- The shank tube of an above-knee prosthesis, between knee and foot.
- Datum: the ankle plug's flange, on which the tube stands. The knee connector's flange is 253 mm above.
- Lower end: plug spigot 33.8 mm across, 35 long, bonded for good. A 5 mm cross pin enters from the inner side, 24 mm up.
- Upper end: connector spigot 34.14 mm across, 35 long. A clamp ring with a 38.1 mm bore and its gap on the inner side grips the tube from 5.5 to 15.5 mm below the top.
- Slackened, the tube must turn for toe-out and come off. The clinic shortens it at the top by up to 25 mm.
- Loads: 900 N, 108 N m fore and aft, 45 N m sideways.
- Mud and sweat. 50 a year.

The two bending moments combine to 117 N m. At its thinnest, 38 mm outside and 34.2 mm inside, the tube has a section modulus of 1,853 mm³, so it sees 63 MPa. That is comfortable for 6061-T6, at low weight.

The lower bore is 34 mm, which leaves 0.1 mm all round for adhesive. The top is bored to 34.2 mm so that it slides on the connector. This seat is 60 mm deep: after 25 mm is cut off, the full 35 mm spigot still fits, and the slit is sawn deeper again.

The slit is 2.5 mm wide and 30 mm long, so the spigot backs the tube 5 mm past its end. The pin hole goes through the inner wall only, where fore-and-aft bending gives no stress.

The tube is turned, slit and drilled, then powder-coated with the fits masked.

CAD program (CadQuery, mm):

```python
"""Pylon."""

import cadquery as cq

KNEE_HEIGHT = 528
FOOTPLATE_BOTTOM = -153
FLANGE_T = 6
FOOT_H = 116
PYLON_D, PYLON_BORE = 38, 34
PYLON_L = KNEE_HEIGHT + FOOTPLATE_BOTTOM - FLANGE_T - FOOT_H
PYLON_SEAT_D = 34.2
PYLON_SEAT_L = 60
PYLON_SLIT = (2.5, 30)
CROSS_PIN_D = 5
CROSS_PIN_IN = 24

INNER_RIM = cq.selectors.RadiusNthSelector(0)
OUTER_RIM = cq.selectors.RadiusNthSelector(-1)

pylon = (
    cq.Workplane("XY")
    .circle(PYLON_D / 2)
    .circle(PYLON_BORE / 2)
    .extrude(PYLON_L)
    .cut(
        cq.Workplane("XY", origin=(0, 0, PYLON_L))
        .circle(PYLON_SEAT_D / 2)
        .extrude(-PYLON_SEAT_L)
    )
)
pylon = pylon.faces("<Z").edges(INNER_RIM).chamfer(0.6)
pylon = pylon.faces(">Z").edges(INNER_RIM).chamfer(0.6)
pylon = pylon.faces("<Z or >Z").edges(OUTER_RIM).chamfer(0.3)

cross_pin = (
    cq.Workplane("XZ", origin=(0, 0, CROSS_PIN_IN))
    .circle(CROSS_PIN_D / 2)
    .extrude(-PYLON_D)
)
slit = (
    cq.Workplane("XZ", origin=(0, 0, PYLON_L))
    .slot2D(2 * PYLON_SLIT[1], PYLON_SLIT[0], 90)
    .extrude(-PYLON_D)
)

result = pylon.cut(cross_pin).cut(slit)
```
